Nine contacts sit in the signal socket of a servo motor, and 450,000 a year are needed. They are moulded into the socket's floor, which is 1.8 mm thick.

With the floor's underside as datum, the mating plug needs a flat blade 0.8 mm wide and 0.4 mm thick, ending 5 mm up. Below the floor a thin wire is soldered to each contact used; leave 3 mm for that. Contacts in a row are 2 mm apart.

Plugging and unplugging may push or pull each contact with 5 N, and it must not move in the plastic. The signals are 5 V data and a supply of 0.1 A. Contact resistance has to stay low for the motor's life.

The current is tiny, so stiffness, solderability and a clean surface matter more than section. Phosphor bronze strip, 0.4 mm thick, gives the blade's thickness directly. The contact is blanked flat in one piece, tumbled to take off the burr, and gilt to keep its resistance low.

A shoulder 1.4 mm wide and 0.6 high lies in the middle of the 1.8 mm floor, with 0.6 mm of plastic above and below, so it holds against both push and pull. It overhangs the blade by 0.3 mm on each side: 5 N on 2 × 0.3 × 0.4 mm is 21 MPa on the plastic. Between neighbours 0.6 mm of plastic remains.

The last 0.5 mm of the tip narrows to 0.4 mm and leads into the plug. The tail runs straight down for 3 mm and takes the wire.

The part in build123d (millimetres):

```python
"""Encoder contact."""

from build123d import *

HEADER_FLOOR = 1.8
CONTACT_T = 0.4
CONTACT_W = 0.8
CONTACT_UP = 5
CONTACT_DOWN = 3
CONTACT_SHOULDER = (1.4, 0.6)


def contact_side():
    """One edge of a contact, from its solder tail to its tip; the shoulder lies in the middle of the socket's floor, and holds both ways."""
    w, (sw, sh) = CONTACT_W / 2, CONTACT_SHOULDER
    low, high = (HEADER_FLOOR - sh) / 2, (HEADER_FLOOR + sh) / 2
    return [(w, -CONTACT_DOWN), (w, low), (sw / 2, low), (sw / 2, high), (w, high), (w, CONTACT_UP - 0.5), (w / 2, CONTACT_UP)]


side = contact_side()
with BuildPart() as contact:
    with BuildSketch():
        Polygon(*side, *[(-x, y) for x, y in side[::-1]], align=None)
    extrude(amount=CONTACT_T)

result = contact.part
```
